A pool cleaning robot sucks 3.9 l/s through an opening in its belly. This part leads the water from the pool floor into that opening, and the owner sets it by hand to one of two heights. Heights are from the floor, lengths from the opening's centre.

- Opening: 33 x 138 mm (fore-aft x across), narrowing to 32.1 x 136.1 between heights 39 and 42, corner radius 3.
- Recess around it: roof at height 33, 32 mm free to the rear and 33 to the front. Sideways it ends at walls 121 mm from the centre, which reach down to height 12.
- Above the opening, a funnel leaves 34.9 x 139.9 mm at height 49.
- Low setting: water enters at 1.4 m/s or more, for sand.
- High setting: leaves and twigs 10 mm high pass.
- It holds either setting without tools and can't drop out.
- It survives running onto steps and drain covers, in chlorinated water.
- 30,000 a year.

It will hit steps, so it should bend and not break. I mould it in TPU of 55 Shore D, which also lets the bead and detents strip out of the tool. It must be a polyether grade, because polyester TPU hydrolyses in warm water.

A 62 x 156 mm plate, 2 mm thick, carries skirts that end 6 mm above the floor. Their edge is about 396 mm long, so the low gap is 24 cm². With the slits and the gaps at the corners it is 26 cm², and the water enters at 1.5 m/s. Raised by 5 mm, until the plate meets the recess roof, the gap is 11 mm. Slits divide the two end skirts so that they give way in pieces.

The duct slides in the narrow part of the opening, with a wall of 1.9 mm. A bead round its top overlaps the collar by 0.8 mm and stops it from falling out. Two detents, 16 mm wide, lie just under the narrow part in the low setting and rest on top of it in the high one. Four small ribs on the duct take up play.

The model, in CadQuery:

```python
"""Intake nozzle in its low setting. x points forward, z is the height above the floor, and the opening's centre lies at x = 51, y = 0."""

import math
import cadquery as cq

DRAFT = 0.8
RECESS_X = (19, 84)
INTAKE_X = 51
COLLAR_Z = 42
COLLAR_LIP = 3
NOZZLE_Z, NOZZLE_T, NOZZLE_HALF, NOZZLE_LOW, NOZZLE_BLADE = 26, 2, 78, 6, 24.5
DUCT, DUCT_R, DETENT_W, DETENT_H = (32, 136), 3, 16, 0.85


def tan(degrees):
    return math.tan(math.radians(degrees))


def outline(size, r=0, inset=0.0):
    """Rectangle with corner radius r, moved inward by inset."""
    sketch = cq.Sketch().rect(size[0] - 2 * inset, size[1] - 2 * inset)
    return sketch.vertices().fillet(r - inset).reset() if r else sketch


def prism(x, y, size, z0, z1, r=0, inset=0.0, draft=DRAFT):
    """Drafted block centred on x, y: full size at z0, smaller toward z1."""
    start = outline(size, r, inset)
    end = outline(size, r, inset + abs(z1 - z0) * tan(draft))
    return (
        cq.Workplane("XY")
        .placeSketch(start, end.moved(cq.Location(cq.Vector(0, 0, z1 - z0))))
        .loft(ruled=True)
        .translate((x, y, z0))
    )


(x0, x1), top = (RECESS_X[0] + 1.5, RECESS_X[1] - 1.5), NOZZLE_Z + NOZZLE_T
root, tip, z = DUCT[1] / 2 - 0.6, DUCT[1] / 2 + DETENT_H, COLLAR_Z - COLLAR_LIP - 1.05
tooth = [(root, z - 0.1 - (tip - root)), (tip, z - 0.1), (tip, z + 0.1), (root, z + 0.1 + (tip - root))]

nozzle = (
    cq.Workplane("XY")
    .box(x1 - x0, 2 * NOZZLE_HALF, NOZZLE_T, centered=(False, True, False))
    .translate((x0, 0, NOZZLE_Z))
)
for y in (1.1 - NOZZLE_HALF, NOZZLE_HALF - 1.1):
    nozzle = nozzle.union(prism((x0 + x1) / 2, y, (x1 - x0, 2.2), NOZZLE_Z, NOZZLE_LOW))
for x in (INTAKE_X - NOZZLE_BLADE, INTAKE_X + NOZZLE_BLADE):
    nozzle = nozzle.union(prism(x, 0, (1.9, 2 * (NOZZLE_HALF - 3.6)), NOZZLE_Z, NOZZLE_LOW))
for x in (x0 + (x1 - x0) / 3, x1 - (x1 - x0) / 3):  # slits in the skirts
    nozzle = nozzle.cut(prism(x, 0, (1.6, 180), NOZZLE_LOW, NOZZLE_Z - 3))

nozzle = nozzle.union(prism(INTAKE_X, 0, DUCT, top, COLLAR_Z, DUCT_R, 0.1))
# bead that stops it on the collar
nozzle = nozzle.union(prism(INTAKE_X, 0, DUCT, COLLAR_Z, COLLAR_Z + 2, DUCT_R, -DETENT_H, 30))

# ribs that take up the play
post = cq.Solid.makeCone(1.5, 1.5 - (COLLAR_Z - top) * tan(DRAFT), COLLAR_Z - top, cq.Vector(0, 0, top))
posts = (
    cq.Workplane("XY")
    .pushPoints([(INTAKE_X + s * (DUCT[0] / 2 - 1.1), y) for s in (-1, 1) for y in (-45, 45)])
    .eachpoint(lambda loc: post.moved(loc))
)
nozzle = nozzle.union(posts)

# detents: under the collar's lip when it is down, on the lip when it is up
detent = cq.Workplane("YZ", origin=(INTAKE_X - DETENT_W / 2, 0, 0)).polyline(tooth).close().extrude(DETENT_W)
nozzle = nozzle.union(detent).union(detent.mirror("XZ"))

nozzle = nozzle.cut(prism(INTAKE_X, 0, DUCT, NOZZLE_Z, COLLAR_Z + 2, DUCT_R, 2))

result = nozzle
```
